Two posts carry the lamps and handles of a mobile machine. People pull on those handles to move it. This piece fixes one post to the deck.

- Datum: the post's axis. The post is 50 x 50 mm tube with a 4 mm wall, welded on top.
- An upright plate, 8 mm thick, is also welded on. It stands along one side, from 25 to 75 mm behind the axis, flush with the post's outer face.
- A second upright plate, also 8 mm thick, is welded to the deck. It lies against the post's outer face, from 31 mm before the axis to 94 mm behind it, so the foot can't reach beyond that face.
- The deck has two 11 mm holes, 60 mm before and behind the axis.
- On the axis the deck has a grommet, whose rim is 34 mm across and 1.5 mm high. One or two cables rise through it, within 13 mm of the axis.
- Load: 400 N, forward or back, 1,005 mm above the deck.
- 600 a year, indoors.

A pull of 400 N at 1,005 mm makes 402 N m. The foot tilts about its end, so its length sets the bolt's load. At 150 mm the far bolt has a lever of 135 mm and takes 3.0 kN, which is little for an M10.

The pressed end bears 50 mm outside the post's face. There the plate sees 3.0 kN x 50 mm = 149 N m. With 50 x 12 mm of section that gives 124 N/mm², about half the yield of S235.

I keep the width at the post's own 50 mm, so the side plate lies flush and the foot fits beside the deck's upright plate. The 35 mm hole clears the grommet's rim, so the foot sits flat on the deck, and it stays inside the tube's 42 mm bore.

A laser-cut blank does it all. It is tumbled, since it is small and has edges that hands and paint both meet.

The model, in build123d:

```python
"""Mast foot. Bolted through the rear deck: 400 N on one handle pull a bolt with 3 kN, a sixth of its preload"""

from types import SimpleNamespace as Sizes
from build123d import *

def both(value):
    return -value, value


CLEAR = {3: 3.4, 4: 4.5, 5: 5.5, 6: 6.6, 8: 9, 10: 11, 12: 13.5, 16: 16.5}
REAR = Sizes(length=225, top=140, top_half=322, half=362, bottom=80, spine=80, spine_h=95, castor=(765, 278))
MAST = Sizes(x=686, y=121, post=50, wall=4, top=1360, head=(1260, 1350), t=3, knobs_z=(200, 1295), screw_z=1335,
             handle_z=1145, handle=160, handle_lean=20, cable_z=1300, shoe=(125, 85), shoe_t=8, shelf=(80, 225), shelf_y=106,
             foot=150, foot_t=12, foot_pitch=120, heel=(50, 56), heel_screw=5)
MAST.start = REAR.top + MAST.foot_t
MAST.shoe_at = (MAST.x - 31 + MAST.shoe[0] / 2, REAR.top + MAST.shoe[1] / 2)
MAST.heel_at = (MAST.x + (MAST.post + MAST.heel[0]) / 2, MAST.start + MAST.heel[1] / 2)
MAST.box_x = MAST.x + (MAST.post + MAST.shelf[0]) / 2
UNDER = (Align.CENTER, Align.CENTER, Align.MAX)


def rounded(length, width, corner, plane=Plane.XY):
    with BuildSketch(plane) as sketch:
        RectangleRounded(length, width, corner)
    return sketch.sketch


def cut_edges(sheet, t):
    """The edges of a sheet's outline, slots and windows on both faces, each with the normal of a face beside it."""
    normals = {}
    for face in sheet.faces():
        for edge in face.edges().filter_by(lambda e: not e.is_closed):
            normals.setdefault(edge, []).append(face.normal_at(edge @ 0.5))
    return {edge: pair[0] for edge, pair in normals.items() if len(pair) == 2 and pair[0].get_angle(pair[1]) > 60 and abs(edge.length - t) > 0.01}


def break_edges(sheet, t, size, free=lambda middle: True):
    """Chamfers a sheet's cut edges. free tells by an edge's middle whether it lies clear of the welds."""
    if size:
        chamfer([edge for edge in cut_edges(sheet, t) if free(edge @ 0.5)], size)


def holes(places, d, depth):
    with Locations(*places):
        Cylinder(d / 2, depth, align=UNDER, mode=Mode.SUBTRACT)


size = (MAST.foot, MAST.post)
t = MAST.foot_t
corner = 4
drilled = [(0, 0, 35)] + [(x, 0, CLEAR[10]) for x in both(MAST.foot_pitch / 2)]
broken = 0

with BuildPart() as plate:
    extrude(rounded(*size, corner), t)
    for x, y, d in drilled:
        holes([Pos(x, y, t)], d, t)
    break_edges(plate, t, broken)

result = plate.part
```
